This part carries the windings of a small power transformer and insulates them from its steel core. The transformer sits in a forklift's motor controller.

- Core tongue: 36 x 24 mm, with square corners. The window on each side of it is 18 mm wide and 54 mm high. A yoke is laid on top last and must seat on the core's outer legs.
- The finished coil is lowered over the tongue and stands on the window's floor.
- The first winding is of 2 mm enamelled wire, wound directly on this part. It is 44 mm high and starts 4 mm above the window's floor.
- In each window, the layers outside this part add up to 14.5 mm. Leave at least 1.5 mm between them and the core's outer leg.
- Insulation from winding to core: at least 1 megohm at 500 V DC.
- The coil may reach about 115 °C, an estimate.
- Yearly need: 1,500.

Of the 18 mm window, 14.5 mm goes to the layers outside and 1.5 mm to clearance, so wall and play together get 2 mm. I use a 1.5 mm wall and 0.3 mm of play on each side of the tongue, which leaves 1.7 mm to the outer leg when the coil is centred. Pushed over by its play, the coil would leave only 1.4 mm on one side, 0.1 mm too little. So a 0.25 mm strip of insulating paper must go between tube and tongue in each window; then at least 1.65 mm remains.

The part is a plain rectangular tube of resin paper, wound on a mandrel. It needs no mould, and the cured resin doesn't melt at 115 °C.

The bore is 36.6 x 24.6 mm. Its corners have a radius of 0.5 mm, and with that play the tongue's square corners still pass. Outside, the corner radius is 2 mm, so the wall stays even and the 2 mm wire isn't bent over a sharp edge.

At 53.5 mm the tube is 0.5 mm lower than the window. A tube taller than the window would hold the yoke off the legs and open a second air gap. Bare wall remains beyond the winding, 4 mm below and 5.5 mm above, as a surface path to the core.

The part in FreeCAD (millimetres):

```python
"""Former."""

import FreeCAD as App
import Part
from FreeCAD import Vector

CORE = 108
STACK = 24
TONGUE = CORE / 3
WINDOW_H = CORE / 2
FORMER_PLAY, FORMER_R, FORMER_H = 0.3, 0.5, WINDOW_H - 0.5  # EI bobbin bore, 0.6 over tongue and stack
FORMER_T = 1.5
ON_FORMER = FORMER_T
COPPER_T = 3
inner = 0
outer = ON_FORMER
height = FORMER_H
flags = 0

lift = flags * COPPER_T


def rounded_block(build):
    length = TONGUE + 2 * (FORMER_PLAY + build)
    width = STACK + lift + 2 * (FORMER_PLAY + build)
    block = Part.makeBox(length, width, height, Vector(-length / 2, -lift / 2 - width / 2, 0))
    uprights = [e for e in block.Edges if abs(e.CenterOfMass.z - height / 2) < 1e-6]
    return block.makeFillet(FORMER_R + build, uprights)


layer = rounded_block(outer).cut(rounded_block(inner))

result = layer
Part.show(result)
```
